- Front console of a bench machine: it carries seven 12 mm push buttons, a 22 mm emergency stop and a D-sub 9 socket with two M3 posts 25 mm apart.
- Datum: the frame's front plane, the bench, the machine's middle.
- Ends: 3 mm cheeks, cut to the console's outline, close it 359 mm either side of the middle and carry it.
- Two posts, 15.9 mm square, stand on the frame 351 mm either side, from 38.5 to 99.5 high. The console goes over them from the front.
- Cables enter the frame 180 and 310 mm right of the middle, 78 high.
- The deck's top is 125 high. Room ahead of the frame: 60 mm.
- Worst load: a palm on the stop button, taken as 250 N.
- Glue drips and wiping are normal.
- Yearly need: 150.

The section is the same over the whole width, so I extrude it in 6063 and saw it to 717.9 mm. Three round bosses in the section take M4 threads for the cheeks, which saves brackets. The upper boss alone would shut off a hole of only 1.2 by 1.7 mm in the corner between the top wall and the back lip, too small for any die to core, so the section fills that corner solid.

The buttons sit on a face sloped 55 degrees, seen and reached from in front. They are 31 mm apart, with the stop at the right end. The socket's window is in the upright face below, 24 mm behind the tip, where drips from above miss it.

The back is open from 38 to 100 mm high. Posts and cables pass there, and the lips above and below clear each post by 0.5 mm, which sets the height.

The wall is 3 mm. Taking the 62 mm slope as a square strip less the 22.5 mm hole, 250 N x 62 / 4 over 60 mm³ gives about 65 MPa, well inside what 6063-T6 bears. Powder coating stands the wiping.

The model, in build123d:

```python
"""Nose."""

import math
from build123d import *

PX = (1, 0, 0)
NX = (-1, 0, 0)
PY = (0, 1, 0)
NY = (0, -1, 0)
PZ = (0, 0, 1)
CENTRE = [(0, 0)]


def both(offset, about=0):
    return [about - offset, about + offset]


def row(count, pitch, about=0):
    return [about + (k - (count - 1) / 2) * pitch for k in range(count)]


def grid(firsts, seconds):
    return [(a, b) for a in firsts for b in seconds]


def around(centres, pattern):
    return [(a + da, b + db) for a, b in centres for da, db in pattern]


PLATE = 3.04
PITCH = {3: 0.5, 4: 0.7, 5: 0.8, 6: 1, 8: 1.25}
CORE = {3: 2.5, 4: 3.3, 5: 4.2, 6: 5, 8: 6.8}
BASE_W = 724
NOSE_TOP, NOSE_TIP, NOSE_CREASE, NOSE_FOOT_Z = (-15, 124), (-51, 73), (-27, 40), 14
NOSE_WALL, NOSE_LIP, NOSE_LIP_ZS, NOSE_SEAM = 3, 6, (38, 100), 3
NOSE_L = BASE_W - 2 * PLATE
NOSE_PORTS = [(-11, 117), (-42.5, 73), (-8, 20)]
SLOPE = math.degrees(math.atan2(NOSE_TOP[1] - NOSE_TIP[1], NOSE_TOP[0] - NOSE_TIP[0]))
CONSOLE = Pos(0, *NOSE_TOP) * Rot(SLOPE, 0, 0)
BUTTON_D, BUTTONS = 12, grid(row(7, 31, 180), [-32])
STOP_D, STOP_AT = 22, [(314, -30)]
SOCKET_AT, SOCKET_WINDOW = (308, 27), (20, 11.4, 2.5)  # D-sub 9, IEC 60807
JACK_POSTS = grid(both(12.5), [0])
SOCKET_SCREWS = around([SOCKET_AT], JACK_POSTS)


def on(face, level, points=CENTRE):
    """Places on the face that looks toward `face` at that level; each place's z points out of the face."""
    axis = [abs(v) for v in face].index(1)
    return [Plane((*p[:axis], level, *p[axis:]), x_dir=PY if axis == 0 else PX, z_dir=face).location for p in points]


def on_sides(width, points):
    return on(NX, -width / 2, points) + on(PX, width / 2, points)


def within(frames, places):
    return [frame * place for frame in frames for place in places]


def span(size):
    return sorted(size) if isinstance(size, (tuple, list)) else both(size / 2)


def prism(sketch, axis, length, mode=Mode.ADD):
    """Extrudes a sketch drawn in the other two coordinates along an axis."""
    start, end = span(length)
    plane = {PX: Plane.YZ.offset(start), PY: Plane.XZ.offset(-start), PZ: Plane.XY.offset(start)}[axis]
    extrude(plane * sketch, amount=end - start, dir=axis, mode=mode)


def outline(*corners):
    """A polygon; a corner's third number is its radius."""
    if sum(a[0] * b[1] - a[1] * b[0] for a, b in zip(corners, corners[1:] + corners[:1])) < 0:
        corners = corners[::-1]
    with BuildSketch() as sketch:
        Polygon(*(c[:2] for c in corners), align=None)
        for x, y, radius in (c for c in corners if len(c) == 3):
            fillet(sketch.vertices().sort_by_distance((x, y, 0))[0], radius)
    return sketch.sketch


def pads(points, width, height, radius=0):
    with BuildSketch() as sketch:
        with Locations(*points):
            RectangleRounded(width, height, radius) if radius else Rectangle(width, height)
    return sketch.sketch


def beside(line, distance):
    """The corners of an open line, moved that far to its left."""
    points = [Vector(p) for p in line]
    normals = [Vector(PZ).cross(b - a).normalized() for a, b in zip(points, points[1:])]
    moved = [p + (m + n) * (distance / (1 + m.dot(n))) for p, m, n in zip(points, normals[:1] + normals, normals + normals[-1:])]
    return [(p.X, p.Y) for p in moved]


def turned(places, *rim, mode=Mode.ADD):
    """A round body at each place, through (diameter, z) of its rim."""
    corners = [(0, rim[0][1]), *((d / 2, z) for d, z in rim if d), (0, rim[-1][1])]
    with BuildPart(mode=Mode.PRIVATE) as body:
        revolve(Plane.XZ * outline(*corners), Axis.Z)
    with Locations(*places):
        add(body.part, mode=mode)


def stepped(places, start, *steps, mode=Mode.ADD):
    """A shaft from z = start; each step is (diameter, the z where it ends)."""
    starts = [start, *(z for _, z in steps)]
    turned(places, *(p for (d, z), z0 in zip(steps, starts) for p in ((d, z0), (d, z))), mode=mode)


def drilled(places, d, depth):
    stepped(places, 0, (d, -depth), mode=Mode.SUBTRACT)


def tapped(places, m, depth):
    stepped(places, 0, (m, -depth), (CORE[m], -depth - 2 * PITCH[m]), mode=Mode.SUBTRACT)


def nose_section():
    top, foot = NOSE_TOP[1], NOSE_FOOT_Z
    skin = [(-NOSE_LIP, top), NOSE_TOP, NOSE_TIP, NOSE_CREASE, (NOSE_CREASE[0], foot), (-NOSE_LIP, foot)]
    with BuildSketch() as section:
        add(outline((0, top - NOSE_SEAM), (-NOSE_SEAM, top), *((*p, 2) for p in skin[1:-1]), (0, foot)))
        add(outline(*beside(skin, NOSE_WALL)), mode=Mode.SUBTRACT)
        with Locations((0, sum(NOSE_LIP_ZS) / 2)):
            Rectangle(3 * NOSE_LIP, NOSE_LIP_ZS[1] - NOSE_LIP_ZS[0], mode=Mode.SUBTRACT)
        with Locations(*NOSE_PORTS):
            Circle(5.5)
        with Locations((-NOSE_LIP, top - NOSE_WALL)):
            Rectangle(4, 4)  # fills the corner beside the upper boss, a hole too small for a die to core
    return section.sketch


def socket_window():
    with BuildPart() as window:
        prism(pads([SOCKET_AT], *SOCKET_WINDOW), PY, (NOSE_CREASE[0], NOSE_CREASE[0] + NOSE_WALL))
    return window.part


with BuildPart() as nose:
    prism(nose_section(), PX, NOSE_L)
    tapped(on_sides(NOSE_L, NOSE_PORTS), 4, 10)
    drilled(within([CONSOLE], on(PZ, 0, BUTTONS)), BUTTON_D + 0.2, NOSE_WALL)
    drilled(within([CONSOLE], on(PZ, 0, STOP_AT)), STOP_D + 0.5, NOSE_WALL)
    add(socket_window(), mode=Mode.SUBTRACT)
    drilled(on(NY, NOSE_CREASE[0], SOCKET_SCREWS), 3, NOSE_WALL)

result = nose.part
```
